Welding current leaves a slowly turning steel spindle through three spring-loaded copper-graphite brushes. They need a track on the spindle.

All heights are below the spindle's 45 mm shoulder:
- Shaft: 39.97 mm diameter. A pulley, drawn up by a nut, begins 40 mm down.
- Brushes: 20 mm tall, from 4 to 24 mm down, 120° apart. Their ends will be shaped to the track.
- A fixed plate with an 86 mm bore surrounds the shaft close to the shoulder; the brush boxes end at 44 mm radius.
- Current: 350 A in all. Speed: up to 8 rpm.
- Contact with the shaft must be firm, yet the piece must slide off downward once the pulley is away.
- Fine metal dust from the brushes.
- 12 a year.

The track has to conduct, wear slowly under copper-graphite and take a thread. Phosphor bronze does all three, and a plain ring turned from bar is the whole shape: 80 mm outside, 40 mm bore, 40 mm long. It fills the space between shoulder and pulley, so the pulley's nut clamps it end to end. At 80 mm it clears the fixed plate's bore by 3 mm all round.

A press fit would carry current well but would not come off. The bore is therefore 0.03 mm larger than the shaft, and two flat-pointed M8 set screws, 90° apart, push the ring hard against the opposite side. Cup points would raise a burr on the shaft, and the ring would jam on it.

The screws sit 32 mm below the shoulder. Their holes begin at 28 mm, 4 mm clear of the brushes' track, so no brush runs over an edge. The 20 mm wall gives them thread right through.

The part in FreeCAD (millimetres):

```python
"""Contact ring.

z runs up from its lower end, at the pulley; the spindle's shoulder is at z = 40. RING_Z and RING_TOP are heights above the floor.
"""

import FreeCAD as App
import Part
from FreeCAD import Vector

LEFT = Vector(-1, 0, 0)
BACK = Vector(0, 1, 0)
CHAMFER = 0.5
RING_Z = 334
RING_TOP = 374
SHAFT_D = 40
RING_D = 80
RING_SCREW_D = 8
RING_SCREW_Z = RING_Z + 8
RING_SCREW_WAYS = (LEFT, BACK)


def hole(at, along, d, depth):
    """The tool for a through hole of finished size d, with a lead at both ends."""
    lead = 1
    return Part.makeCylinder(d / 2, depth + 2 * lead, at - along * lead, along)


height = RING_TOP - RING_Z
ring = Part.makeCylinder(RING_D / 2, height).cut(Part.makeCylinder(SHAFT_D / 2, height))

# a chamfer on each standing edge
ring = ring.makeChamfer(CHAMFER, [e for e in ring.Edges if isinstance(e.Curve, Part.Circle)])

screw_holes = [
    hole(way * (RING_D / 2) + Vector(0, 0, RING_SCREW_Z - RING_Z), way * -1, RING_SCREW_D, (RING_D - SHAFT_D) / 2)
    for way in RING_SCREW_WAYS
]

result = ring.cut(screw_holes)
Part.show(result)
```
